At the tip of a crane boom, two upright steel cheeks carry the lifting head's drives. Between them an electronics box needs a floor, and the cheeks need tying together.

Datum: the head's tilt axis; x forward, z up, y from the middle, in mm.

- Cheeks: inner faces at y = ±70; lower edge at z = 75 from x = -1135 to -520, then sloping down to z = 48 at x = -420; structural steel, 10 mm.
- Box: 360 x 120 mm, about 2 kg, underside at z = 84, centred at x = -870. Four M6 screws from above, at x = -1060 and -680, y = ±48; no access to nuts.
- The boom slides beneath, its top at z = 44.
- Every kilogram here costs payload at full reach.
- Rain must run off ahead of the box.
- Needed: 100 a year.

A flat plate welded between the cheeks does both jobs: it carries the box and holds the cheeks 140 mm apart. S355 of 5 mm welds readily to them and takes tapped M6 holes, so no nuts are needed underneath. It is laser-cut, tapped in a jig and painted with the weldment.

The plate runs 705 mm, from x = -1125 to -420, with its top at z = 84. Its underside, at 79, lies at least 4 mm above the cheeks' lower edge, which leaves a corner for the weld and 35 mm over the boom.

As weight counts here, three windows 76 mm wide take out about 1.5 kg of the full plate's 3.9 kg. Strips of 32 mm remain along both cheeks, and cross-bars between the windows keep the plate working as a tie. The front window lies ahead of the box and drains the space.

CAD program (CadQuery, mm):

```python
"""Cradle tray."""

import cadquery as cq

CRADLE_Y = 70
CRADLE_REAR = -1135
CRADLE_FLOOR = 75
TRAY_T = 5
TRAY_WINDOWS = [(-1035, -885), (-855, -705), (-660, -450)]
DRIVER_BOX_X = -870
DRIVER_BOX = (360, 120, 76)


def block(x0, x1, y0, y1, z0, z1):
    return cq.Workplane("XY", origin=(x0, y0, z0)).box(x1 - x0, y1 - y0, z1 - z0, centered=False)


def box_feet(size):
    return [(u * (size[0] / 2 + 10), v * (size[1] / 2 - 12)) for u in (-1, 1) for v in (-1, 1)]


# carries the driver box
tray = block(CRADLE_REAR + 10, -420, -CRADLE_Y, CRADLE_Y, CRADLE_FLOOR + 4, CRADLE_FLOOR + 4 + TRAY_T)
tray = tray.cut(
    cq.Workplane("XY", origin=(DRIVER_BOX_X, 0, 0))
    .pushPoints(box_feet(DRIVER_BOX))
    .circle(6 / 2)
    .extrude(100)
)
for x0, x1 in TRAY_WINDOWS:
    tray = tray.cut(block(x0, x1, -38, 38, 0, 100).edges("|Z").fillet(20))

result = tray
```
